A hand vise has two rocking levers; a cone spreads their tails and jaws close at their noses. Datum: pivot axis, jaw face upright. "In" means toward the vise's axis, 12.5 mm away.

- Pivot pin: 3.48 mm, fixed in the lever. Block slot: 4.55 mm wide, 10 mm high about the pivot, floor 6.2 mm in; it stops the lever at 7.4 degrees open.
- Cone: 30 degrees included, small end 10.5 mm across, 22.1 mm up when open and 8.6 mm up when shut (2 degrees past upright).
- Jaw slot: 4.53 mm wide, floor from 8.7 in, 28.3 down, to 5.9 in, 9.8 down. Jaw back 1.5 out, bevelled from 19.8 down to 3.5 in at 28.3 down.
- Jaw pins: 2 mm, at 1.0 in, 15.1 down and 3.5 in, 21.1 down.
- Spring: 3 mm across, 2.6 down, ending 4.6 in.
- Loads: 500 N at 29.5 down, 640 N from the cone, greased.
- 2,000 a year, no dies.

A flat lever can be cut from plate, which suits 2,000 a year without dies. I laser cut tempered 420 stainless, mill the working edges and grind the faces to 4.5 mm. The outline is the same from both faces, so one part serves left and right.

The ramp runs from 16.5 to 27.5 mm above the pivot and is crowned to R40. The cone then touches it at about 20 mm when shut and 26.5 mm when open, never on a corner. Only this ramp is hardened; the rest stays tough.

The eye is ground to 3.46 mm and grips the pin. Here the lever is 9.8 mm deep, and 500 N at 29.5 mm bends it to about 215 MPa on top of the press stress. So the 1 mm deep spring seat beside the eye runs out in an R12 arc.

The straight inner edge, 5.5 mm in, meets the block as the opening stop. The nose follows the jaw's bevel but stays 0.3 to 0.4 mm off the slot floor, so the pins alone set the jaw's height and angle.

CAD program (OpenSCAD, mm):

```openscad
// Lever.

$fn = 96;
ARC_STEPS = 24;

PIVOT_D = 3.5;
JAW_L = 13;
JAW_H = 18.5;
TIP_L = 8;
BEVEL_H = 8.5;
PINS = [[10.5, 13.2], [8, 7.2]];
PIN_D = 2;
FLOOR_TIP_X = 2.8;
LEVER_T = 4.5;
LEVER_CORNER_R = 0.4;
JAW_X = -11.5;
JAW_Z = -28.3;
INNER_X = -5.5;
KNEE_Z = 16.5;
RAMP_R = 40;  // the ramp is slightly crowned, so that the cone bears on an arc through the stroke
TAIL_Z = 27.5;
TAIL_IN_X = -2.4;
TAIL_OUT_X = -0.4;
HOLLOW = [1.5, 12.5];
HOLLOW_R = 80;
SHOULDER = [5.3, 4.7];
BACK_R = 62;
// spring seat
SEAT_DEPTH = 1;
SEAT_Z = -4.8;
SEAT_H = 4.5;
SEAT_R = 0.5;
RUN_OUT_R = 12;  // beside the eye, where the lever is stressed most, the seat runs out in a long arc
EYE_TIGHT = 0.02;  // the eye is ground after hardening, and grips the pivot pin
// the nose stays off the slot's floor and inside the brass tip
NOSE_PLAY = 0.4;
NOSE_SHORT = 0.5;
PIVOT_PLAY = 0.02;  // it turns with the lever in both cheeks, a long bearing that keeps the jaws in line
PIVOT_PIN_D = PIVOT_D - PIVOT_PLAY;
EYE_D = PIVOT_PIN_D - EYE_TIGHT;
LEVER_PINS = [for (p = PINS) [JAW_X + p.x, JAW_Z + p.y]];
RUN_OUT_Z = SEAT_Z + SEAT_H + RUN_OUT_R * sin(acos(1 - SEAT_DEPTH / RUN_OUT_R));

// Points between a and b on an arc that bulges to the left of travel, or to the right if r < 0
function arc(a, b, r) =
    let (
        d = b - a,
        l = norm(d) / 2,
        c = (a + b) / 2 + sign(r) * sqrt(r * r - l * l) * [d.y, -d.x] / norm(d),
        start = atan2(a.y - c.y, a.x - c.x),
        sweep = -2 * sign(r) * asin(l / abs(r))
    )
    [for (i = [1 : ARC_STEPS - 1])
        let (t = start + sweep * i / ARC_STEPS)
        c + abs(r) * [cos(t), sin(t)]];

// Rounds the corner p between its neighbours a and b; r < 0 for an inner corner
function corner(a, p, b, r) =
    let (
        u = (a - p) / norm(a - p),
        v = (b - p) / norm(b - p),
        t = abs(r) / tan(acos(u * v) / 2),
        from = p + t * u,
        to = p + t * v
    )
    concat([from], arc(from, to, r), [to]);

knee = [INNER_X, KNEE_Z];
tip = [TAIL_IN_X, TAIL_Z];
tail_out = [TAIL_OUT_X, TAIL_Z];
heel = [JAW_X + JAW_L, JAW_Z + BEVEL_H];
nose_z = JAW_Z + NOSE_SHORT;
nose = [
    [JAW_X + TIP_L + NOSE_SHORT * (JAW_L - TIP_L) / BEVEL_H, nose_z],
    [JAW_X + FLOOR_TIP_X + NOSE_PLAY, nose_z]
];
jaw_top = [INNER_X, JAW_Z + JAW_H];
seat = [
    [INNER_X, SEAT_Z],
    [INNER_X + SEAT_DEPTH, SEAT_Z],
    [INNER_X + SEAT_DEPTH, SEAT_Z + SEAT_H]
];
run_out = [INNER_X, RUN_OUT_Z];

// The arc from the hollow to the shoulder carries on tangent to the hollow
hollow_chord = HOLLOW - tail_out;
shoulder_chord = SHOULDER - HOLLOW;
hollow_end_angle = atan2(hollow_chord.y, hollow_chord.x) + asin(norm(hollow_chord) / 2 / HOLLOW_R);
shoulder_r = norm(shoulder_chord) / 2
    / sin(atan2(shoulder_chord.y, shoulder_chord.x) - hollow_end_angle);

ramp_arc = arc(knee, tip, RAMP_R);
hollow_arc = arc(tail_out, HOLLOW, -HOLLOW_R);

module outline() {
    polygon(concat(
        [knee],
        ramp_arc,
        corner(ramp_arc[len(ramp_arc) - 1], tip, tail_out, LEVER_CORNER_R),
        corner(tip, tail_out, hollow_arc[0], LEVER_CORNER_R),
        hollow_arc,
        [HOLLOW],
        arc(HOLLOW, SHOULDER, -shoulder_r),
        [SHOULDER],
        arc(SHOULDER, heel, BACK_R),
        [heel],
        corner(heel, nose[0], nose[1], LEVER_CORNER_R),
        corner(nose[0], nose[1], jaw_top, LEVER_CORNER_R),
        [jaw_top, seat[0]],
        corner(seat[0], seat[1], seat[2], -SEAT_R),
        [seat[2]],
        arc(seat[2], run_out, -RUN_OUT_R),
        [run_out]
    ));
}

module lever() {
    rotate([90, 0, 0])
        linear_extrude(height = LEVER_T, center = true)
            difference() {
                outline();
                circle(d = EYE_D);
                for (p = LEVER_PINS)
                    translate(p)
                        circle(d = PIN_D);
            }
}

lever();
```
